The front of a robot's left forearm must open for work on the finger drives. Design its cover, which completes the arm's shape. Quantity 2 a year.

Datum: the upper arm's axis, level with the elbow; x outward, y to the rear, z up.
- The shell's opening runs from z = −222 to −30, forward of y = −1.
- Outer surface, as z: x range, front y. −16 (above the opening): ±36, −35. −42: ±47, −40. −92: ±54, −46. −142: −50 to 46, −42. −197: −41 to 34, −35. −247: −36 to 26, −33. The sections are superellipses of exponent 2.6, widest at y = 2, smoothly joined.
- The servo bed has ears that face sideways, with pilots for 2.9 mm screws at y = −8: at x = ±42, z = −66, and at x = ±31, z = −162.
- Line guides inside reach y = −26.5.

Five servos warm the space. We want to see the middle finger's pulley, near x = 0, z = −130, without opening the arm. Loads are only knocks and handling.

The cover is a thin, double-curved shell that has to continue its neighbour's surface. Two a year rule out a mould, so it is sintered in PA12 with a 2 mm wall.

It follows the given sections outside and stays 0.3 mm inside the opening's edges, so that printing tolerance doesn't make it bind.

Four posts, 9 mm in diameter, reach in from the wall to the ears of the servo bed. The screws come from the sides and pull against solid nylon, so they can't dent the thin wall. Their heads lie in 6.4 mm wells with 2 mm of nylon under them.

A rounded window, 20 mm wide and 65 high, shows the middle finger's pulley. Three upright vents, 3 mm wide, above it and a larger opening on the side toward the body let warm air out. Two raised bands, 4 mm wide and 1.2 high, run down the front from beside the window's lower end.

The model, in build123d:

```python
"""Left forearm lid."""

import math
from bisect import bisect
from functools import cache
from itertools import accumulate
from build123d import *

X, Y, Z, O = Vector(1, 0, 0), Vector(0, 1, 0), Vector(0, 0, 1), Vector(0, 0, 0)
ADD, CUT, KEEP = Mode.ADD, Mode.SUBTRACT, Mode.INTERSECT
FAR = 400  # a cut that runs right through
CLEAR = {2.2: 2.6, 2.9: 3.4, 3.5: 4, 4.2: 4.8, 3: 3.4, 4: 4.5, 5: 5.5, 6: 6.6, 8: 9}
WELL = {2.2: 5, 2.9: 6.4, 3.5: 7.4, 4.2: 9, 3: 6.4, 4: 7.6}  # room for a screw's head


def frame(origin=O, z=Z, x=None):
    return Plane(origin=origin, z_dir=z) if x is None else Plane(origin=origin, x_dir=x, z_dir=z)


def both(v):
    return (-v, v)


def block(xs, ys, zs, mode=ADD, on=Plane.XY):
    """A box between the given limits."""
    with Locations(on.location * Pos(sum(xs) / 2, sum(ys) / 2, sum(zs) / 2)):
        Box(abs(xs[1] - xs[0]), abs(ys[1] - ys[0]), abs(zs[1] - zs[0]), mode=mode)


def rounds(d, way, span, spots=(O,), mode=ADD):
    """A cylinder at each spot; span is measured from the spot along way."""
    with Locations(*[frame(Vector(p) + way * (sum(span) / 2), way).location for p in spots]):
        Cylinder(d / 2, abs(span[1] - span[0]), mode=mode)


def holes(d, way, span, spots=(O,)):
    rounds(d, way, span, spots, CUT)


def turned(profile, way=Z, spots=(O,), mode=ADD):
    """A profile of (radius, height) revolved about way, at each spot."""
    with BuildPart() as form:
        with BuildSketch(Plane.XZ):
            Polygon(*profile, align=None)
        revolve(axis=Axis.Z)
    with Locations(*[frame(p, way).location for p in spots]):
        add(form.part, mode=mode)


def outline(points):
    """A polygon for the open sketch; a third number rounds that corner."""
    with BuildSketch() as shape:
        Polygon(*[p[:2] for p in points], align=None)
        for r in {p[2] for p in points if len(p) > 2}:
            fillet([v for v in shape.vertices() if any(len(p) > 2 and p[2] == r and math.dist(p[:2], (v.X, v.Y)) < 1e-6 for p in points)], r)
    return shape.sketch


def prism(axis, points, span, mode=ADD, on=Plane.XY):
    """An outline extruded over span along "x" (points are y, z), "y" (x, z) or "z" (x, y)."""
    plane = {"x": Plane.YZ.offset(min(span)), "y": Plane.XZ.offset(-max(span)), "z": Plane.XY.offset(min(span))}[axis]
    plane = Plane(on.location * plane.location)
    extrude(plane * outline(points), abs(span[1] - span[0]), dir=plane.z_dir, mode=mode)


def box_outline(us, vs, r):
    return [(us[0], vs[0], r), (us[1], vs[0], r), (us[1], vs[1], r), (us[0], vs[1], r)]


def sunk(size, way, spots, under=12):
    """A clearance hole under each spot, and a well for the screw's head and the driver above it."""
    r, well = CLEAR[size] / 2, WELL[size] / 2
    turned([(0, -under), (r, -under), (r, 0), (well, 0), (well, 45), (0, 45)], way, spots, CUT)


def section(x, y0, y1, z0, z1, n, mid):
    y, half, edges = (y0 + y1) / 2, (y1 - y0) / 2, []
    for high, power in zip((z1 - mid, z0 - mid), n):
        turns = [k * math.pi / 400 for k in range(401)]
        rise = [abs(math.sin(t)) ** (2 / power) if 0 < k < 400 else 0 for k, t in enumerate(turns)]
        fine = [Vector(x, y + half * math.copysign(abs(math.cos(t)) ** (2 / power), math.cos(t)), mid + high * r) for t, r in zip(turns, rise)]
        run = [0, *accumulate((b - a).length for a, b in zip(fine, fine[1:]))]
        spots = [(bisect(run, s := run[-1] * k / 12) - 1, s) for k in range(1, 12)]
        points = [fine[0], *(fine[i] + (fine[i + 1] - fine[i]) * ((s - run[i]) / (run[i + 1] - run[i])) for i, s in spots), fine[-1]]
        ways = [Vector(0, 0, way * high).normalized() * (run[-1] / 12) for way in (1, -1)]
        edges.append(Edge.make_spline(points, ways, parameters=list(range(13)), scale=False))
    return Wire(edges)


def rounded(s, depth, how):
    """Rows that close the end s over depth: a "dome", or "flat" with an edge of that radius."""
    x, y0, y1, z0, z1, n, mid = s
    y, out = (y0 + y1) / 2, []
    for f in (0.12, 0.2, 0.3, 0.4, 0.5, 0.6, 0.7, 0.8, 0.87, 0.93, 0.97, 0.99, 1):
        k, edge = (f, 0) if how == "dome" else (1, abs(depth) * (1 - f))
        out.append((x + depth * (1 - math.sqrt(1 - f * f)), y + (y0 - y) * k + edge, y + (y1 - y) * k - edge, mid + (z0 - mid) * k + edge, mid + (z1 - mid) * k - edge, n, mid))
    return out


def even(rows):
    """Rows at even steps, on curves that pass through the given ones and never overshoot them."""
    flat = [(*r[:5], *(r[5] if isinstance(r[5], tuple) else (r[5], r[5])), r[6]) for r in rows]
    steps = [math.hypot(b[0] - a[0], max(abs(v - u) for u, v in zip(a[1:5], b[1:5]))) for a, b in zip(flat, flat[1:])]
    rates = [[(v - u) / h for u, v in zip(a, b)] for a, b, h in zip(flat, flat[1:], steps)]
    slopes = [rates[0], *([2 * p * q / (p + q) if p * q > 0 else 0 for p, q in zip(a, b)] for a, b in zip(rates, rates[1:])), rates[-1]]
    out, count = [], min(max(round(sum(steps) / 15), 12), 30)
    for i in range(count):
        s, k = i * sum(steps) / (count - 1), 0
        while k < len(steps) - 1 and s > steps[k]:
            s, k = s - steps[k], k + 1
        t, h = s / steps[k], steps[k]
        r = [(1 + 2 * t) * (1 - t) ** 2 * a + t * (1 - t) ** 2 * h * p + t * t * (3 - 2 * t) * b + t * t * (t - 1) * h * q for a, b, p, q in zip(flat[k], flat[k + 1], slopes[k], slopes[k + 1])]
        out.append((*r[:5], (r[5], r[6]), r[7]))
    return out


@cache
def skin(rows, wall=0, low=None, high=None):
    """A smooth upright solid through rows. low, high: (depth, "dome" or "flat") closes that end. With wall: the room inside, which runs past an open end."""
    if wall:
        slope = lambda k, i: (rows[min(k + 1, len(rows) - 1)][i] - rows[max(k - 1, 0)][i]) / (rows[min(k + 1, len(rows) - 1)][0] - rows[max(k - 1, 0)][0])
        rows = [(r[0], *(r[i] + wall * math.hypot(1, slope(k, i)) * (1 if i % 2 else -1) for i in range(1, 5)), *r[5:]) for k, r in enumerate(rows)]
    rows = list(rows)
    for way, how in ((1, low), (-1, high)):
        first, rest = (rows[0], rows[1:]) if way > 0 else (rows[-1], rows[-2::-1])
        first = (first[0] + way * (wall if how else -bool(wall)), *first[1:])
        rows = ((rounded(first, way * max(how[0] - wall, 1), how[1]) if how else [first]) + rest)[::way]
    return Solid.make_loft([frame(O, Y, Z) * section(*r) for r in even(rows)])


CAP_Z = -279
FORE_ROWS = ((CAP_Z, -35, 25, -32, 36, 2.6, 2), (-247, -36, 26, -33, 37, 2.6, 2), (-197, -41, 34, -35, 38, 2.6, 2), (-142, -50, 46, -42, 45, 2.6, 2), (-92, -54, 54, -46, 47, 2.6, 2), (-42, -47, 47, -40, 42, 2.6, 2), (-16, -36, 36, -35, 34, 2.6, 2))
FORE_WALL = 2
LID_Y, LID_Z = -1, (-222, -30)
LID_SCREWS = [(42, -8, -66), (31, -8, -162)]  # on each side: the face of the bed's ear, y, z
LID_RIBS, LID_RIB_W, LID_RIB_H = (((15, -138), (8, -219)), ((-15, -138), (-14, -219))), 4, 1.2  # x and z of their ends


def strip(a, b, wide):
    """The outline of a narrow band from a to b, with round ends."""
    across = (Vector(b) - Vector(a)).normalized().cross(Z) * (wide / 2)
    return [(p.X, p.Y, 0.45 * wide) for p in (Vector(a) + across, Vector(b) + across, Vector(b) - across, Vector(a) - across)]


def lid_spots(way):
    return [Vector(0, y, z) + way * x for x, y, z in LID_SCREWS]


with BuildPart() as room:
    add(skin(FORE_ROWS, FORE_WALL))
    for way in both(X):
        holes(9, way, (0, 30), lid_spots(way))
with BuildPart() as ribs:
    for a, b in LID_RIBS:
        prism("y", strip(a, b, LID_RIB_W), (-FAR, LID_Y))
    add(skin(FORE_ROWS, -LID_RIB_H), mode=KEEP)
with BuildPart() as lid:
    add(skin(FORE_ROWS))
    add(ribs.part)
    add(room.part, mode=CUT)
    block(both(FAR), (-FAR, LID_Y - 0.3), (LID_Z[0] + 0.3, LID_Z[1] - 0.3), KEEP)
    for way in both(X):
        sunk(2.9, way, [p + way * 2 for p in lid_spots(way)], 3)
    prism("y", box_outline(both(10), (-144, -79), 9), both(FAR), CUT)  # over the middle pulley
    prism("x", box_outline((-24, 10), (-141, -83), 12), (-FAR, 0), CUT)  # on the side toward the body
    for x in (-12, 0, 12):
        prism("y", box_outline((x - 1.5, x + 1.5), (-70, -52), 1.4), both(FAR), CUT)  # vents

result = lid.part
```
